Where the lace of a prosthetic socket crosses itself, the two runs rub and saw at each other. We want a small piece there that rides on the lace and keeps the crossing in place. The gap between the shell's edges is about 46 mm wide, and each run climbs or falls 20 mm across it. The lace is 0.9 mm thick and slides a little whenever the wearer turns the dial, which takes up to 0.5 Nm by hand. Behind the piece, some 3 mm away, is the smooth inner shell; toward the heel a strut 3.5 mm thick lies on that shell, and its edge comes within about 0.4 mm of the piece. Trousers brush over the front. It must not fall off when the lace is slack. The quantity is 1,500 a year.

Nothing but the lace holds this piece, so it has to grip both runs without pinching them. It is a plate of PA6, 31 × 15 mm and 4 mm thick, which leaves over 7 mm to each edge of the gap. PA6 slides well on a lace.

Two grooves cross at 20° to its length, close to the lace's own slope of atan(20 / 46) = 23°. They are 1.3 mm wide. A 3 mm plate with both grooves 1.6 mm deep has nothing between the runs: two laces of 0.9 mm take 1.8 mm, so the upper run rests on the lower one and they still saw at each other. So the lower run's groove is 3.2 mm deep, and a bridge lies over it at the crossing: 5 mm long and 0.8 mm thick, its underside 1.9 mm from the plate's back. The upper run's groove, 1.3 mm deep, passes over that bridge. This takes the 4 mm: 0.8 for the floor, 1.1 for the lower run, 0.8 for the bridge and 1.3 for the upper run. The extra thickness lies toward the front, away from the strut. Each run is also threaded under two bridges, 9 mm from the middle, which keep the guide on when the lace is slack.

A bridge over a groove would trap the mould's core. A window through the plate under each bridge lets a blade form it from behind, with no slides. The windows' ends lean by 3°, wider toward the back: at upright ends the mould's halves would scuff and leave flash in the lace's way. The four sides are hollowed, and the corners rounded.

The model, in FreeCAD:

```python
"""Lace guide. Holds the crossing of the lace's two runs in place, with a bridge between them; each is threaded under two more."""

import math
import FreeCAD as App
import Part
from FreeCAD import Vector

SIDES = (-1, 1)  # the two grooves, and the two ends of each; +x points to the heel
GUIDE_LENGTH = 31
GUIDE_WIDTH = 15
GUIDE_THICK = 4
SIDE_RADIUS, END_RADIUS, CORNER_RADIUS = 32, 14, 0.8  # the sides and ends are hollow

GUIDE_SLANT, GUIDE_GROOVE, BRIDGE_AT, BRIDGE_SIZE = 20, 1.3, 9, (5, 2.7, 0.9)
GROOVE_DEPTHS = (1.3, 3.2)  # the upper run's, the lower run's
CROSSING_THICK = 0.8  # the bridge between the runs: its top is the floor of the upper run's groove
SHUT_OFF = 3  # lean of the windows' ends, along which the halves of the mould shut on each other


def placed(slant, along, z):
    """A place on a run of the lace, at a distance along it from the crossing."""
    turn = App.Placement(Vector(0, 0, 0), App.Rotation(Vector(0, 0, 1), slant))
    return turn * App.Placement(Vector(along, 0, z), App.Rotation())


BRIDGES = [placed(side * GUIDE_SLANT, end * BRIDGE_AT, GUIDE_THICK) for side in SIDES for end in SIDES]
CROSSING = placed(GUIDE_SLANT, 0, GUIDE_THICK - GROOVE_DEPTHS[0] - CROSSING_THICK)


def guide_outline():
    """Four hollow arcs, joined by rounded corners."""
    x, y = GUIDE_LENGTH / 2, GUIDE_WIDTH / 2
    side_centre = Vector(0, y + math.sqrt(SIDE_RADIUS**2 - x**2), 0)
    end_centre = Vector(x + math.sqrt(END_RADIUS**2 - y**2), 0, 0)

    # the corner's centre lies at its radius from both arcs
    to_side, to_end = SIDE_RADIUS + CORNER_RADIUS, END_RADIUS + CORNER_RADIUS
    axis = end_centre - side_centre
    span = axis.Length
    axis.normalize()
    along = (to_side**2 - to_end**2 + span**2) / (2 * span)
    across = math.sqrt(to_side**2 - along**2)
    centre = side_centre + axis * along - Vector(-axis.y, axis.x, 0) * across

    side_dir = (side_centre - centre) * (1 / to_side)
    end_dir = (end_centre - centre) * (1 / to_end)
    mid_dir = side_dir + end_dir
    mid_dir.normalize()
    on_side = centre + side_dir * CORNER_RADIUS
    on_end = centre + end_dir * CORNER_RADIUS
    tip = centre + mid_dir * CORNER_RADIUS

    def flipped(p, sx, sy):
        return Vector(sx * p.x, sy * p.y, 0)

    arcs = []
    for s in SIDES:
        arcs.append(Part.Arc(flipped(on_end, s, -1), Vector(s * (end_centre.x - END_RADIUS), 0, 0), flipped(on_end, s, 1)))
        arcs.append(Part.Arc(flipped(on_side, -1, s), Vector(0, s * (side_centre.y - SIDE_RADIUS), 0), flipped(on_side, 1, s)))
        for t in SIDES:
            arcs.append(Part.Arc(flipped(on_end, s, t), flipped(tip, s, t), flipped(on_side, s, t)))
    edges = Part.sortEdges([arc.toShape() for arc in arcs])[0]
    return Part.Face(Part.Wire(edges))


def bridge(place, thick):
    length, width = BRIDGE_SIZE[:2]
    box = Part.makeBox(length, width, thick, Vector(-length / 2, -width / 2, 0))
    return box.transformed(place.toMatrix())


def guide_windows():
    """The mould forms each bridge through a window under it, which is longer toward the back."""
    windows = []
    for place in [*BRIDGES, CROSSING]:
        half, depth = BRIDGE_SIZE[0] / 2, place.Base.z + 1
        foot = half + depth * math.tan(math.radians(SHUT_OFF))
        points = [(-foot, -depth), (foot, -depth), (half, 0), (-half, 0), (-foot, -depth)]
        side_view = Part.Face(Part.makePolygon([Vector(u, -GUIDE_GROOVE / 2, v) for u, v in points]))
        windows.append(side_view.extrude(Vector(0, GUIDE_GROOVE, 0)).transformed(place.toMatrix()))
    return windows


guide = guide_outline().extrude(Vector(0, 0, GUIDE_THICK))
for side, depth in zip(SIDES, GROOVE_DEPTHS):
    groove = Part.makeBox(2 * GUIDE_LENGTH, GUIDE_GROOVE, depth, Vector(-GUIDE_LENGTH, -GUIDE_GROOVE / 2, GUIDE_THICK - depth))
    guide = guide.cut(groove.rotated(Vector(0, 0, 0), Vector(0, 0, 1), side * GUIDE_SLANT))
for place in BRIDGES:
    guide = guide.fuse(bridge(place, BRIDGE_SIZE[2]))
guide = guide.fuse(bridge(CROSSING, CROSSING_THICK)).removeSplitter()
for window in guide_windows():
    guide = guide.cut(window)

result = guide.removeSplitter()
Part.show(result)
```
